A subsea grabber's two claws pivot on this piece, which also closes the hydraulic cylinder that works them. It sits on a spindle's end face, z 0, with a 38 mm cylinder bore and M8 threads at x ±22, y ±31; the piston's front comes up to z −56.8, an oil hole enters the bore at −58, and a 16 mm rod passes through to a spool, 38 across, that moves between z 8.7 and 63.3. The claws' roots are 20 thick and turn on 8 mm pins, 40 long, at x ±42, z 36, each loaded with up to 11.9 kN by oil at 210 bar, in sea water; ten a year.

Gland and fork are one piece, so the pins stay true to the rod. 6061 is strong enough: each cheek is 11.8 thick, a pin reaches 9.8 into it, and 11,900 / (2 × 9.8 × 8) = 76 MPa under the pin. Spigot and bore are turned first, then the fork is milled.

The spigot is 37.95 across and ends at z −56.8, where it stops the piston with the claws open. Its last 4 mm are thinner, so oil from the hole gets round it. It holds an O-ring outside and a rod seal inside. On the aluminium itself the steel rod would wear its bore, and without a wiper silt would reach its seal. So a seat 18 across and 15 deep in the spigot's end takes a guide bush, PTFE on a stainless back, and one 22 across and 3 deep in the floor of the spool's hole takes a press-in wiper, which ends flush at z 7, 1.7 short of the spool. Between the two seats the bore is 16.2, since at 16.05 the rod would still rub on aluminium; the floor of the rod seal's groove is 20.05 across.

The flange is 12 thick and 112 across. On it stand cheeks 44 wide overall, with a 20.4 slot for the claws and a 39 mm hole for the spool. Opening pulls at the four M8 screws with 23.8 kN: 163 MPa each.

At 210 bar the O-ring alone could be squeezed into the gap between spigot and cylinder. So a PTFE back-up ring 1.4 thick, scarf-cut to open over the spigot, lies on its sea side. The groove is 4.8 wide to hold both, where the O-ring alone would need 3.4; the extra width lies toward the flange.

CAD program (CadQuery, mm):

```python
"""Grabber palm."""

import math
import cadquery as cq

CLEAR = {3: 3.4, 4: 4.5, 5: 5.5, 6: 6.6, 8: 9, 10: 11, 12: 13.5}  # ISO 273 medium
SLIP = 0.05  # clearance of a spigot, taken off its diameter
PIN_PRESS = 0.03
FINE_DEPTH = 2
FINE_WIDTH = 3.4
BOTH = (-1, 1)
WRIST_D = 112
JAW_BORE = 38
JAW_ROD = 16
JAW_GLAND = 56.8
JAW_GUIDE, GUIDE_BUSH_L = 18, 15  # seat of the rod's guide bush
JAW_WIPER, WIPER_T = 22, 3  # seat of the rod's wiper
ROD_PLAY = 0.2  # keeps the rod off the aluminium between bush and wiper
BACKUP_T = 1.4  # PTFE back-up ring on the O-ring's sea side
PALM_T, PALM_HALF, PALM_SCREWS, LINK_T, JAW_PIN = 12, 22, [(sx * 22, sy * 31) for sx in BOTH for sy in BOTH], 20, 8
CRANK_AT = (42, 36)


def polar(r, angle):
    return r * math.cos(math.radians(angle)), r * math.sin(math.radians(angle))


def groove(d, z, way, depth, width):
    """Profile corners of an O-ring groove centred on z, for a profile that runs along way; a negative depth lies in a bore."""
    return [(d, z - way * width / 2), (d - 2 * depth, z - way * width / 2), (d - 2 * depth, z + way * width / 2), (d, z + way * width / 2)]


def palm(cheek, pins, height):
    """The jaws' fork; its spigot is the gland of the jaw cylinder."""
    spigot, rod = JAW_BORE - SLIP, JAW_ROD + ROD_PLAY
    # half section of (diameter, z)
    profile = [
        (JAW_GUIDE, 0.3 - JAW_GLAND), (JAW_GUIDE + 2 * 0.3, -JAW_GLAND),
        (spigot - 7, -JAW_GLAND), (spigot - 7, 4 - JAW_GLAND),
        (spigot - 2 * 0.5, 4 - JAW_GLAND), (spigot, 4.5 - JAW_GLAND),
        *groove(spigot, 12 + BACKUP_T / 2 - JAW_GLAND, 1, FINE_DEPTH, FINE_WIDTH + BACKUP_T),
        (spigot, 0), (WRIST_D - 8, 0), (WRIST_D, 4), (WRIST_D, PALM_T),
        (JAW_WIPER, PALM_T), (JAW_WIPER, 7 - WIPER_T), (rod, 7 - WIPER_T),  # the spool's hole ends at z = 7
        *groove(rod, 22 - JAW_GLAND, -1, (ROD_PLAY - SLIP) / 2 - FINE_DEPTH, FINE_WIDTH),
        (rod, GUIDE_BUSH_L - JAW_GLAND), (JAW_GUIDE, GUIDE_BUSH_L - JAW_GLAND),
    ]
    body = (
        cq.Workplane("XZ")
        .polyline([(d / 2, z) for d, z in profile])
        .close()
        .revolve(360, (0, 0), (0, 1))
    )
    slot = cq.Workplane("XY", origin=(0, 0, PALM_T)).rect(2 * WRIST_D, LINK_T + 0.4).extrude(height - PALM_T)
    bore = cq.Workplane("XY", origin=(0, 0, 7)).circle((JAW_BORE + 1) / 2).extrude(height - 7)
    pin_holes = (
        cq.Workplane("XZ")
        .pushPoints([(s * x, z) for s in BOTH for x, z in pins])
        .circle((JAW_PIN - PIN_PRESS) / 2)
        .extrude(PALM_HALF, both=True)
    )
    screw_holes = cq.Workplane("XY").pushPoints(PALM_SCREWS).circle(CLEAR[8] / 2).extrude(PALM_T)
    return body.union(cheek).cut(slot).cut(bore).cut(pin_holes).cut(screw_holes)


cx, cz = CRANK_AT
eye, crown = 9, 27  # radii of the cheek's outline round the pins and over the middle

# the tangent from eye to crown touches both at this angle
turn = math.degrees(math.atan2(2, cx) + math.acos((crown - eye) / math.hypot(cx, 2)))
mx, mz = polar(eye, turn / 2)
ex, ez = polar(eye, turn)
tx, tz = polar(crown, turn)

cheek = (
    cq.Workplane("XZ")
    .moveTo(-cx - eye, PALM_T)
    .lineTo(cx + eye, PALM_T)
    .lineTo(cx + eye, cz)
    .threePointArc((cx + mx, cz + mz), (cx + ex, cz + ez))
    .lineTo(tx, cz - 2 + tz)
    .threePointArc((0, cz - 2 + crown), (-tx, cz - 2 + tz))
    .lineTo(-cx - ex, cz + ez)
    .threePointArc((-cx - mx, cz + mz), (-cx - eye, cz))
    .close()
    .extrude(PALM_HALF, both=True)
)

result = palm(cheek, (CRANK_AT,), cz + 26)
```
